This piece ties the top of a kiosk's sheet skins to its frame and carries a 25 mm wooden top; 12 a year. From the centre of the 900 x 620 mm frame, y rearward, the skins' outer corners are (±372, -680), (±723, -20) and (±601, 405), with radii 45, 400 and 100 and 1 mm walls. Cleats on the frame reach out 25 mm below it. M5 screws come from above at (±472.5, ±332.5), (±170, ±332.5), (±472.5, ±110), (±335, -620) and (±445, -400). A 56 x 20 mm lock passes at (85, -323), held by two M4 screws 72 mm apart; a 165 x 96 mm display hangs at (0, -479) and a button at (0, -558). A sitter's 1,200 N reaches it as about 3 N/mm, 13 mm inside the skins.

I make it as one flat ring, laser-cut from 2 mm S235, because its outer edge then sets the skins' shape while they are welded. The inner opening is 906 x 626 mm. That leaves 3 mm round the frame, so an error in the frame doesn't push the skins out, and the ring still laps each cleat by 22 mm for the weld.

The screws come from above with no hand below, so sixteen 6.4 mm holes take M5 clinch nuts and two of 5.4 mm take M4 nuts for the lock. The lock's window has 1 mm of play. One large front window clears the display and button. Two side windows save about 0.75 kg each.

At the skins the load bends a strip of plate to 6 x 3 x 13 / 2² = 59 MPa. The windows make that sum rough, so the first one should be load-tested.

CAD program (build123d, mm):

```python
"""Former. Ties the top of the skins to the frame, and carries the top surround. The frame's centre lies at x = 0, y = 205."""

from functools import cache
from math import radians, tan
from build123d import *

LEFT, RIGHT = -1, 1  # as the visitor sees them
FRONT_Y, FRONT_X, WIDE_Y = -475, 372, 185
BACK_Y = 610
FRONT_FLARE, REAR_TAPER = 28, 16
FRONT_R, WIDE_R, BACK_R = 45, 400, 100
WIDE_X = FRONT_X + (WIDE_Y - FRONT_Y) * tan(radians(FRONT_FLARE))
BACK_X = WIDE_X - (BACK_Y - WIDE_Y) * tan(radians(REAR_TAPER))
SKIN_T = 1
PLATE_T = 2
EDGE_BREAK = 0.25  # sheets that are too large to tumble have their cut edges brushed in the flat
DECK_W = 900
DECK_D = 620
DECK_Y = 205
FORMER_GAP = 3
CONSOLE_SCREWS = [(i * x, y) for x, y in ((335, -415), (445, -195)) for i in (-1, 1)]  # of a cover on the top, which lifts off for the button and the display
CASE_W = 920
CASE_D = 640
CASE_Y0 = DECK_Y - CASE_D / 2
STRIP_W = 25
LONG_STRIP_HOLES = [-(CASE_W + STRIP_W) / 2, -170, 170, (CASE_W + STRIP_W) / 2]
SHORT_STRIP_HOLES = [-110, 110]
CASE_SCREWS = [(x, DECK_Y + j * (CASE_D + STRIP_W) / 2) for j in (-1, 1) for x in LONG_STRIP_HOLES]
CASE_SCREWS += [(i * (CASE_W + STRIP_W) / 2, DECK_Y + y) for i in (-1, 1) for y in SHORT_STRIP_HOLES]
HATCH_W = 150
HATCH_T = 5
HATCH_LAP = 20
HATCH_PLAY = 0.5
TRACK_W = HATCH_T + 2 * HATCH_PLAY
BOLT_X = (HATCH_W + HATCH_LAP) / 2
BOLT_Y = CASE_Y0 - TRACK_W / 2
GUARD_LOCK = (56, 20, 70)
GUARD_HOLES = (72, 0)
CLINCH = {3: (4.2, 6.3, 1.5), 4: (5.4, 7.9, 2), 5: (6.4, 8.7, 2)}  # self-clinching nuts: hole, body, height
UP = (0, 0, 1)
BACK = (0, 1, 0)
PLUS_X = (1, 0, 0)
UNDER = (Align.CENTER, Align.CENTER, Align.MAX)
CUT = Mode.SUBTRACT


def at(x=0, y=0, z=0, way=UP, across=None):
    """A place whose z axis points along way: for a hole, out of the material."""
    across = across or (BACK if abs(Vector(way).normalized().X) > 0.5 else PLUS_X)
    way = Vector(way).normalized()
    return Plane((x, y, z), x_dir=Vector(across) - way * way.dot(Vector(across)), z_dir=way).location


def grid(pitch, centre=(0, 0)):
    """The corners of a hole pattern; two holes where one pitch is 0."""
    wide, deep = pitch if isinstance(pitch, tuple) else (pitch, pitch)
    return [(centre[0] + x, centre[1] + y) for y in sorted({-deep / 2, deep / 2}) for x in sorted({-wide / 2, wide / 2})]


def on(points, z=0, way=UP):
    return [at(x, y, z, way) for x, y in points]


def drill(spots, d, depth):
    with Locations(*spots):
        Cylinder(d / 2, depth, align=UNDER, mode=CUT)


def break_edges(part):
    """Takes the corner off all edges of the lowest and the highest faces."""
    levels = part.faces().filter_by(Plane.XY).group_by(Axis.Z)
    chamfer((levels[0] + levels[-1]).edges(), EDGE_BREAK)


def outline(points):
    """A face through the corners (x, y) or (x, y, radius)."""
    with BuildSketch() as sketch:
        Polygon(*[p[:2] for p in points], align=None)
        for x, y, r in (p for p in points if len(p) == 3):
            fillet(sketch.vertices().sort_by_distance((x, y, 0))[0], r)
    face = sketch.face()
    return face if face.normal_at().Z > 0 else -face


def both_sides(points):
    """The corners of an outline that is symmetric about the y axis, from those of its right half."""
    return points + [(-p[0], *p[1:]) for p in reversed(points)]


@cache
def plan(inset=0):
    """The kiosk seen from above."""
    face = outline(both_sides([(FRONT_X, FRONT_Y, FRONT_R), (WIDE_X, WIDE_Y, WIDE_R), (BACK_X, BACK_Y, BACK_R)]))
    return Face(face.outer_wire().offset_2d(-inset)) if inset else face


with BuildPart() as former:
    with BuildSketch():
        add(plan(SKIN_T))
        with Locations((0, DECK_Y)):
            Rectangle(DECK_W + 2 * FORMER_GAP, DECK_D + 2 * FORMER_GAP, mode=CUT)
        with Locations((BOLT_X, BOLT_Y)):
            Rectangle(GUARD_LOCK[0] + 2, GUARD_LOCK[1] + 2, mode=CUT)
        add(outline(both_sides([(290, -415, 20), (415, -175, 20)])), mode=CUT)
        for side in (LEFT, RIGHT):
            add(outline([(side * x, y, 20) for x, y in ((505, -70), (610, 130), (610, 370), (565, 530), (505, 530))]), mode=CUT)
    extrude(amount=PLATE_T)
    break_edges(former)
    drill(on(CASE_SCREWS + CONSOLE_SCREWS, PLATE_T), CLINCH[5][0], PLATE_T)
    drill(on(grid(GUARD_HOLES, (BOLT_X, BOLT_Y)), PLATE_T), CLINCH[4][0], PLATE_T)

result = former.part
```
